A pipe crawler hangs from a folding bail bent from 2 mm strip, and this part lies under the bail's straight bridge, where the hand or hook pulls upward with as much as 500 N at the middle. The bridge is 12.5 mm wide and 110 mm long between the arms, with 2 mm inside bend radii at both ends, and has 4.5 mm holes 40.5 mm each side of its middle for M4 × 8 screws from above. The part gets wet, is held in gloves, and rests on a sheet cover when the bail is folded; 200 are needed a year.

The 2 mm strip cannot carry 500 N across its bridge. As a beam it has only 8.3 mm³ of section modulus, and would see over 800 MPa even with its ends held. The grip therefore has to be the beam.

A bar 12 mm wide and 8 mm high, with its edges rounded, has 121 mm³. With 500 N at the middle of 105 mm, the moment is 13.1 N m and the stress 108 MPa, against about 275 MPa at yield for 6061-T6. The length of 105 mm just clears the bend radii, so the bar presses on the bridge close to the arms.

The pull pushes the bar against the strip, and the two screws only keep it in place. Their M4 threads go right through the 8 mm, and the screws use 6 mm of them.

It is milled from bar and anodised. The long edges are rounded to 1.5 mm for the hand and for the cover it rests on.

CAD program (build123d, mm):

```python
"""Grip."""

from build123d import *

GRIP_L, GRIP_W, GRIP_T, GRIP_R, GRIP_SCREW = 105, 12, 8, 1.5, 40.5
DOWN = (Align.CENTER, Align.CENTER, Align.MAX)


def bored(diameter, depth):
    Cylinder(diameter / 2, depth, align=DOWN, mode=Mode.SUBTRACT)


with BuildPart() as grip:
    with BuildSketch(Plane.YZ):
        RectangleRounded(GRIP_W, GRIP_T, GRIP_R)
    extrude(amount=GRIP_L / 2, both=True)
    with Locations((-GRIP_SCREW, 0, GRIP_T / 2), (GRIP_SCREW, 0, GRIP_T / 2)):
        bored(4, GRIP_T)

result = grip.part
```
